Two spray pumps of 0.39 kg each hang under the moulded tank of a drone, and they need a common mount that also holds a hose fitting standing in front of the tank. With x across and y forward from the aircraft's centre, the tank offers M4 threads at x = ±68, y = 40 and 88, which shrinkage may shift by 1.5 mm along the line to (0, 64); the pumps' M4 screws come from below at x = ±20 and ±52, y = 35 and 93, and reach 4 mm beyond the pump feet; and the fitting passes through with an M12 thread at (43, 166), where its flange is 17 mm across. It gets wet with chemicals and must stand a 3 g landing; 1,000 a year.

All the fixings lie in one plane, so a flat plate does it: 5052-H32, which resists corrosion well, laser-cut, tapped and anodised.

It is 4 mm thick because the pump screws reach just that far past the feet. The eight M4 threads are cut in the plate itself, so no nuts are needed between plate and tank. The load is light, 0.78 kg x 3 g = 23 N.

The four tank holes are slots with 3 mm of travel, each pointing at (0, 64). They follow the moulding's shrinkage but still fix the plate's position.

The main part is 156 x 76 mm. Only a tongue 24 mm wide runs forward to the hose fitting and ends in a 12.5 mm hole with 5.75 mm of metal round it. Carrying the full width that far would only add mass. Two 36 mm openings between the pump screws take out another 22 g.

CAD program (CadQuery, mm):

```python
"""Pump plate."""

import math
import cadquery as cq

CLEAR = {3: 3.4, 4: 4.5}
SHRINK_SLOT = 3  # what is bolted to the tank has slots of this travel, which point the way that the moulding shrinks
PLATE_T = 4
PUMP_Y = 64
PUMP_FROM = 6
PLATE_BOLTS, PUMP_BOLTS = [(x, y) for x in (-68, 68) for y in (40, 88)], [(x, y) for x in (14, 46) for y in (-29, 29)]
RISER_AT = (43, 166)


def shrink_slots(points, centre, thickness):
    """Slots for M4 screws into the tank, each on the line to the middle of the pattern."""
    slots = cq.Workplane("XY")
    for x, y in points:
        angle = math.degrees(math.atan2(y - centre[1], x - centre[0]))
        slots = slots.union(
            cq.Workplane("XY").center(x, y).slot2D(SHRINK_SLOT + CLEAR[4], CLEAR[4], angle).extrude(thickness)
        )
    return slots


def pump_bolts():
    return [(s * (PUMP_FROM + x), PUMP_Y + y) for s in (1, -1) for x, y in PUMP_BOLTS]


x, y = RISER_AT
edge = [(-78, 26), (78, 26), (78, 102), (x + 12, 102), (x + 12, y + 12), (x - 12, y + 12), (x - 12, 102), (-78, 102)]
result = (
    cq.Workplane("XY")
    .polyline(edge)
    .close()
    .extrude(PLATE_T)
    .edges("|Z").edges("not >Y").fillet(6)
    .edges("|Z").edges(">Y").fillet(11)
    .faces(">Z").workplane(origin=(0, 0, 0))
    .pushPoints(pump_bolts()).hole(4)
    .pushPoints([RISER_AT]).hole(12.5)
    .pushPoints([(-36, PUMP_Y), (36, PUMP_Y)]).hole(36)
    .cut(shrink_slots(PLATE_BOLTS, (0, PUMP_Y), PLATE_T))
)
```
